Needed: the sliding coupling between a gearbox shaft and either of two loose gears, with a neutral between them.

- Shaft spline: module 1.25, 24 teeth, 20 degrees, 32.5 mm over the tips.
- The gears' faces are 36.5 mm apart.
- Each face has three curved windows at a radius of 21 mm, 120 degrees apart. They are 7 mm wide and 7 deep, and leave a 6 mm round dog 80 degrees of way.
- A fork, 5 mm thick and with a 52 mm gap, moves the sleeve with 300 N.
- Torque: 245 N m, either way. The layshaft's sleeve meets it in low range, losses aside: 60 N m from the engine × 2.8 in the belt drive × 36/28 to the layshaft × 1.136, as the steering gears feed power back.
- Up to 4,500 rpm in splash oil.
- Two in each gearbox, 80 a year.

The sleeve is 20 mm long, which leaves it 16.5 mm of travel. Hardened 6 mm pins, pressed through it, stand out by 6 mm at both ends and serve both gears. In the middle they clear each face by 2.2 mm: that is neutral.

Each pin carries 245 / (3 × 0.021) = 3.9 kN, or 138 MPa in shear. Bought pins are harder and truer than dogs milled from the solid, and three straight holes are all the sleeve needs.

Radially there is little to spare. Between spline and holes 1.4 mm remains, and 1.5 mm between the holes and the fork's groove. The groove is 51 mm across and 6 wide, for the 5 mm fork, between flanges of 62 mm.

The sleeve is turned, broached and drilled from 16MnCr5, then case-hardened, since the spline and groove rub. Hardening moves the holes, so they are jig-ground afterwards, to 5.99 mm for the press fit.

CAD program (CadQuery, mm):

```python
"""Dog sleeve."""

import math
import cadquery as cq

EDGE = 0.5  # chamfer on turned edges


def polar(radius, angle):
    return radius * math.cos(math.radians(angle)), radius * math.sin(math.radians(angle))


MODULE, TEETH = SPLINE = (1.25, 24)
PRESSURE_ANGLE = 20


def tip_d(module, teeth):
    return module * (teeth + 2)


SLEEVE = [(62, 7), (51, 6), (62, 7)]
LENGTH = sum(step[1] for step in SLEEVE)
DOG_R = 21
DOG_D = 6
DOG_SEAT = DOG_D - 0.01


def flank(module, teeth, inner_r, outer_r):
    """(radius, half angle) up one flank of an involute tooth, radial below the base circle."""
    alpha = math.radians(PRESSURE_ANGLE)
    base = module * teeth / 2 * math.cos(alpha)
    on_base = math.pi / 2 / teeth + math.tan(alpha) - alpha
    radii = [inner_r, base, base + 0.42 * (outer_r - base), outer_r]
    return [(r, math.degrees(on_base - math.tan(a := math.acos(min(1, base / r))) + a)) for r in radii]


def pilot_d(module, teeth):
    return module * (teeth - 1.6)


def socket(module, teeth):
    """The outline of inner teeth, with a gap on +x."""
    inner_r = pilot_d(module, teeth) / 2 - 0.1
    side = flank(module, teeth, inner_r, tip_d(module, teeth) / 2 + 0.25 * module)
    pitch = 360 / teeth
    outline = cq.Workplane("XY").moveTo(*polar(inner_r, -side[0][1]))
    for k in range(teeth):
        up, down = ([polar(r, k * pitch + hand * half) for r, half in side] for hand in (-1, 1))
        outline = (
            outline.lineTo(*up[1])
            .threePointArc(up[2], up[3])
            .lineTo(*down[3])
            .threePointArc(down[2], down[1])
            .lineTo(*down[0])
        )
        if k < teeth - 1:
            outline = outline.lineTo(*polar(inner_r, (k + 1) * pitch - side[0][1]))
    return outline.close()


(flange_d, flange_l), (waist_d, waist_l), _ = SLEEVE
flange_r, waist_r = flange_d / 2, waist_d / 2
bore_r = pilot_d(MODULE, TEETH) / 2 - 0.1
upper = flange_l + waist_l

sleeve = (
    cq.Workplane("XZ")
    .polyline([
        (bore_r + EDGE, 0),
        (flange_r - EDGE, 0),
        (flange_r, EDGE),
        (flange_r, flange_l - EDGE),
        (flange_r - EDGE, flange_l),
        (waist_r, flange_l),
        (waist_r, upper),
        (flange_r - EDGE, upper),
        (flange_r, upper + EDGE),
        (flange_r, LENGTH - EDGE),
        (flange_r - EDGE, LENGTH),
        (bore_r + EDGE, LENGTH),
        (bore_r, LENGTH - EDGE),
        (bore_r, EDGE),
    ])
    .close()
    .revolve(360, (0, 0, 0), (0, 1, 0))
)
sleeve = sleeve.cut(socket(*SPLINE).extrude(LENGTH))
sleeve = sleeve.cut(
    cq.Workplane("XY").polarArray(DOG_R, 0, 360, 3).circle(DOG_SEAT / 2).extrude(LENGTH)
)

result = sleeve
```
